On each pulley shaft of a linear axis there is a gap of 17.5 mm between the belt pulley's end face and the next ball bearing. One part should fill it, keep the pulley from moving that way, and stop the belt from walking off its teeth.

The shaft there is 10.01 mm in diameter. The bearing's inner ring is 16.4 mm across and its standing outer part begins at 17 mm. The belt's back runs at 20.8 mm diameter, and the housing bore around it all is 30 mm. Everything but the housing and the bearing's outer part turns together, at up to 2,000 rpm. Side force from the belt is small. Two per axis, 400 a year.

A flange and a distance sleeve in one piece do both jobs, and the shape is round throughout, so it is turned from 6061 bar.

The rim against the pulley is 23 mm across and 2 mm thick. It stands 1.1 mm above the belt's back and clears the housing by 3.5 mm. The sleeve behind it is 14 mm across, so it bears on the bearing's inner ring only and never touches the standing part.

The overall length of 17.5 mm locates the pulley. The bore is 10.1 mm and slides over the shaft without force, since the part is trapped between its neighbours and needs no grip of its own. Both ends of the bore are broken by 0.3 mm.

The part in CadQuery (millimetres):

```python
"""Pulley spacer. A sleeve whose rim, at z = 0, is the pulley's flange."""

import cadquery as cq

LEAD_IN = 0.3
BEARING_W = 9
BEARING_Y = 35
PULLEY_W = 17
SPACER_D = 14
SPACER_BORE = 10.1
RIM_D = 23
RIM_T = 2
SPACER_L = BEARING_Y - BEARING_W - PULLEY_W / 2

spacer = (
    cq.Workplane("XY")
    .circle(RIM_D / 2)
    .extrude(RIM_T)
    .faces(">Z")
    .workplane()
    .circle(SPACER_D / 2)
    .extrude(SPACER_L - RIM_T)
    .edges(cq.selectors.RadiusNthSelector(0))
    .edges("<Z")
    .fillet(0.4)
    .faces(">Z")
    .workplane()
    .hole(SPACER_BORE)
    .edges(cq.selectors.RadiusNthSelector(0, directionMax=True) if False else "%CIRCLE")
    .filter(lambda e: abs(e.radius() - SPACER_BORE / 2) < 1e-4)
    .chamfer(LEAD_IN)
)

result = spacer
```
